Two cables, Ø7 and Ø3.5 mm, run through a robot joint's hollow aluminium shaft and twist by up to a turn either way; this piece lines each end of the shaft so that they don't chafe, and 2000 are needed a year. The shaft is Ø24 inside and at least Ø28 outside at its ends, with a groove Ø24.8 that begins 15.5 mm inside its end and is 3 mm wide. A circuit board with a Ø32 hole surrounds one end, from 2.5 to 4.1 mm beyond it, and must not touch the cables either; a plug of 16.6 by 8.6 mm has to pass through, and the piece must go in and come out by hand.

The cables rub here for the whole life of the joint, so I want a slippery, springy plastic. Acetal is both, and 2000 a year carry a small mould.

The bore is Ø21 at its waist, and the plug's diagonal is 18.7 mm. Towards the mouth it opens with a 3 mm radius, so a cable that leans over never meets an edge of the sleeve. The lip is Ø30 and 5 mm high. It stops on the shaft's end and reaches up through the board's hole, to 0.9 mm over its top, with 1 mm free all round. A lip of 4 mm would be too low: it would end 0.1 mm below the board's top, and a cable that leans flat over it would touch the edge of the board.

Eight slits, 15 mm long, divide the inner end into fingers. Each has a barb that stands 0.3 mm over the shaft's bore and snaps into the groove. Over the 12.5 mm from slit root to barb, that bends a finger by less than 1 % strain. Ramps on both sides of the barb let the sleeve out again with a firm pull.

The part in build123d (millimetres):

```python
"""Large cable sleeve."""

import math
from collections import namedtuple
from types import SimpleNamespace as Sizes
from build123d import *

GAP = 1  # between two links
PILOT = 3  # length of a centring recess
BOARD_POST = 15
CAP_POST = 6
DRAFT = 1
PLATE_T, BOARD_T = 3, 1.6
CARRIER_WALL, HUB_WEB, WINDING_GAP = 11, 10, 1
READER = (14, 26, 5)
READ_GAP = 0.5
CODE_T = 2
CODE_HUB = 5
SLEEVE_WALL, SLEEVE_L, SLEEVE_LIP, SLEEVE_BELL = 1.5, 19, 5, 3  # a sleeve's bell mouth lines the board's hole; the lip stands 0.9 over the board, and keeps the cables off its edge
FINGERS = 8
BARB = 0.3
BARB_L = 3.5
SLIT_W = 2
SLIT_L = 15
Coupling = namedtuple("Coupling", "name r length band spigot screw count")
LARGE_PORT = Coupling("Large", 90, 20, 2, 82, (6, 16), 16)
Plug = namedtuple("Plug", "name bought w h socket grip poles pitch hole pad rows legs", defaults=(1, None))
POWER = Plug("Large power", "8 pitch, 2 poles, 50 A, 100 A peak, latching", 17, 9, 16, 8, 2, 8, 3.6, 6)
PHASES = Plug("Large motor", "7 pitch, 3 poles, 50 A, 100 A peak, blind-mating", 22, 8, 13, 9, 3, 7, 4, 6)


def joint_sizes(**given):
    """A joint's frame has z along its axis toward the cap, and x along its side port. This adds the stations of the stack."""
    j = Sizes(**given)
    j.r = j.port.r
    j.reach = j.port_seat + j.port.length + GAP  # to the nose of the next joint
    j.z_flange = -j.front - GAP - j.port.length
    j.z_output = -j.front - GAP - PILOT
    j.z_gear = j.z_output + j.gear.output_z
    j.z_seat = j.z_gear + j.carrier_flange
    j.z_stack = j.z_gear + j.gear.depth + 2 + j.motor.winding
    j.z_rotor_end = j.z_stack + j.motor.stack + 2
    j.z_input = j.z_rotor_end - HUB_WEB
    j.z_bearing = j.z_stack + j.motor.stack + j.motor.winding + WINDING_GAP
    j.z_brake = j.z_bearing + CARRIER_WALL
    j.z_plate = j.z_brake + j.pillar_h
    j.z_motor_code = j.z_plate - READER[2] - READ_GAP
    j.z_output_code = j.z_plate + PLATE_T + READER[2] + READ_GAP
    j.z_shaft_end = j.z_output_code + CODE_T + CODE_HUB
    j.z_board = j.z_plate + PLATE_T + BOARD_POST
    j.z_boss = j.z_board + BOARD_T + CAP_POST
    j.mouth = j.gear.od / 2 + 0.2
    j.code_r = j.rotor_bearing[0] / 2 + 10
    j.plate_r = j.carrier_d / 2 - 0.5
    j.board_r = j.column_r + 6
    j.lead_rim = max(j.board_r, j.carrier_d / 2) + 4  # where the thin leads rise past plate and board
    j.motor.emf = round(j.motor.rated / j.motor.amps * j.motor.rpm * math.pi / 30 * math.sqrt(2 / 3))  # peak volts between two leads at full speed
    j.rated = min(j.gear.average, int(j.motor.rated * j.gear.ratio * j.gear.efficiency))
    j.peak = min(j.gear.peak, int(j.motor.peak * j.gear.ratio * j.gear.efficiency))
    return j


LARGE = joint_sizes(
    name="Large", port=LARGE_PORT, front=96, port_seat=101, nose_r=87, wall=6, seam=63.5, blend=8, marks=((1,), (-1,)),
    cap=((-89.7, 34, 89.7, 99.3), (-88.4, 55, 88.6, 101.6), (-85.5, 72, 87, 103.6), (-79, 83, 85, 105.6), (-68, 93, 82, 108), (-54, 102, 75, 116)), crown=(5.5, 98, 6, 380, 8.5),
    gear=Sizes(size=40, ratio=120, nominal=382, average=586, peak=802, efficiency=0.65, od=168, flange=14, pcd=156, body=132, depth=40, output_z=31, output_d=112,
               output_pcd=100, output_count=16, m=6, screw=30, output_screw=20, shaft=52, bore=40, input_d=64, input_pcd=54, input_m=4, grams=(3450, 1250, 1640, 120, 90)),
    motor=Sizes(od=130, stack=33, winding=6.5, gap_d=98, bore=84, slots=24, poles=28, rated=7.8, peak=11, amps=42, milliohms=20, rpm=2420, lead=8, lead_r=57, plug=PHASES, grams=(945, 555, 535)),
    brake=Sizes(torque=10, od=102, length=20, pcd=90, screw=(4, 25), watts=20, grams=(820, 110)),
    rotor_bearing=(40, 52, 7), shaft_bearing=(30, 42, 7), shaft_bore=24, carrier_d=140, carrier_flange=6, gear_ring=14, flange_web=10,
    preload=45, pillars=(43, 22), pillar_h=33, code_bores=(38, 28), seal=(160, 170), column_r=62, power=POWER, cable_x=79.5, bridge_x=-38, heat_bar=Sizes(name="Heat bar", length=92))
Bow = namedtuple("Bow", "r z radius")  # a profile's point that is reached by an arc


def evenly(count, start=0):
    return [start + 360 * k / count for k in range(count)]


def corners(profile):
    """A profile's points (r, z), with a third number turned into a chamfer of that size."""
    points = []
    for k, p in enumerate(profile):
        if isinstance(p, Bow) or len(p) == 2:
            points.append(p)
            continue
        for other in (profile[k - 1], profile[(k + 1) % len(profile)]):
            share = p[2] / math.dist(p[:2], other[:2])
            points.append((p[0] + (other[0] - p[0]) * share, p[1] + (other[1] - p[1]) * share))
    return points


def section(profile):
    """The half section of a round piece, to be revolved about z."""
    points = corners(profile)
    with BuildSketch(Plane.XZ) as sketch:
        with BuildLine():
            for a, b in zip(points, points[1:] + points[:1]):
                if isinstance(b, Bow):
                    RadiusArc(a[:2], b[:2], b.radius)
                else:
                    Line(a[:2], b[:2])
        make_face()
    return sketch.sketch


def sleeve_outside(j):
    """From the tip to the lip. The barb has a ramp on each side, so that the sleeve goes in and comes out by hand."""
    r, barb, lip = j.shaft_bore / 2 - 0.15, j.shaft_bore / 2 + BARB, j.shaft_bearing[0] / 2
    return [(r - 0.3, -SLEEVE_L), (barb, BARB_L - 1.5 - SLEEVE_L), (barb, BARB_L - 1 - SLEEVE_L), (r, BARB_L + 0.2 - SLEEVE_L), (r, 0), (lip, 0), (lip, SLEEVE_LIP, 0.3)]


def sleeve_inside(j):
    """From the bell mouth over the waist to the tip."""
    waist = j.shaft_bore / 2 - SLEEVE_WALL
    return [(waist + SLEEVE_BELL, SLEEVE_LIP), Bow(waist, SLEEVE_LIP - SLEEVE_BELL, -SLEEVE_BELL), (waist + 0.2, -SLEEVE_L)]


def sleeve_slits(j):
    with BuildPart() as slits:
        for angle in evenly(FINGERS, 180 / FINGERS)[:FINGERS // 2]:
            with BuildSketch(Plane.XY.offset(SLIT_L - SLEEVE_L)):
                Rectangle(2 * j.shaft_bore, SLIT_W, rotation=angle)
            extrude(amount=-SLIT_L, taper=-DRAFT)
    return slits.part


j = LARGE

with BuildPart() as sleeve:
    revolve(section(sleeve_outside(j) + sleeve_inside(j)), Axis.Z)
    add(sleeve_slits(j), mode=Mode.SUBTRACT)

result = sleeve.part
```
